This shaft takes the torque of a gear head to the sprocket that lifts one side of a lift platform: 158 N m in use and 255 N m at peak, with a side load of 4.5 kN and 7.3 kN at the sprocket. From the sprocket's middle as datum, a 74 mm long hub with 25.03 mm bore and an 8 mm keyway is centred at 0, two bearings of 25 mm bore lie from 40 to 55 mm on either side, and a coupling hub of 22 mm bore with a 6 mm keyway covers 64.7 to 99.7 mm on the motor side. A loose 3 mm spacer fills the gap between hub and bearing on the motor side only, the far end has room up to 62 mm, and 60 shafts are made a year.

Sprocket, spacer and near bearing go on from the motor end and the far bearing from the other, so the shaft needs one stop and otherwise no steps in their way. A collar 32 mm across and 3 mm wide, from 37 to 40 mm on the far side, locates both the sprocket and the far bearing. From there one 25.01 mm diameter runs through hub and bearing seats, tight for the bearings and sliding for the sprocket. All seats are ground in one holding.

The coupling end steps down to 22.015 mm over 35 mm. It is the weakest place. Counting only the 18.5 mm left beside its 3.5 mm deep keyseat, peak torque gives 16 × 255,000 / (π × 18.5³) = 205 MPa of shear, which quenched and tempered 42CrMo4 carries. Bending under the sprocket is milder: 3.65 kN × 47.5 mm to the middle of a bearing / 909 mm³ = 191 MPa at peak, on the 21 mm left beside the keyseat.

The 70 mm keyseat for the sprocket is 4 mm deep. The far end stops at 56 mm, just past its bearing.

The part in build123d (millimetres):

```python
"""Sprocket shaft."""

from build123d import *

THICK = 12.7
LEAD_IN = 0.5
INSIDE = 40
OUTSIDE = INSIDE + THICK
HUB_L = 74
SHAFT_D, SHAFT_COLLAR, SHAFT_NOSE, STUB_D, STUB_L = 25, 32, 56, 22, 35
SPACER_L = INSIDE - HUB_L / 2
HUB_KEY, STUB_KEY = (8, 7, 70, 4, 3.3), (6, 6, 28, 3.5, 2.8)  # DIN 6885: width, height, length, depth in shaft and hub
JOURNAL_D = SHAFT_D + 0.01
STUB_SEAT = STUB_D + 0.015
FLANGE_T = 10
BELL_L = 105
BELL_RECESS = 3
GEAR_NOSE = 10
COUPLING_GAP = 20
BELL_AT = OUTSIDE + FLANGE_T - BELL_RECESS
GEAR_AT = BELL_AT + BELL_L
SHAFT_STEP = GEAR_AT - GEAR_NOSE - 2 * STUB_L - COUPLING_GAP
ON_FLOOR, HANGING = (Align.CENTER, Align.CENTER, Align.MIN), (Align.CENTER, Align.CENTER, Align.MAX)
SHAFT_KEYS = [(HUB_KEY, SHAFT_D, 0), (STUB_KEY, STUB_D, -SHAFT_STEP - STUB_L / 2)]

with BuildPart() as shaft:
    with Locations((0, 0, INSIDE)):
        Cylinder(SHAFT_COLLAR / 2, SPACER_L, align=HANGING)
    with Locations((0, 0, -SHAFT_STEP)):
        Cylinder(JOURNAL_D / 2, SHAFT_STEP + SHAFT_NOSE, align=ON_FLOOR)
        chamfer([shaft.edges().sort_by(Axis.Z)[k] for k in (0, -1)], LEAD_IN)
        Cylinder(STUB_SEAT / 2, STUB_L, align=HANGING)
    chamfer(shaft.edges().sort_by(Axis.Z)[0], LEAD_IN)
    for (width, _, length, depth, _), d, z in SHAFT_KEYS:
        with BuildSketch(Plane.YZ.offset(d / 2)):
            with Locations((0, z)):
                SlotOverall(length, width, rotation=90)
        extrude(amount=-depth, mode=Mode.SUBTRACT)

result = shaft.part
```
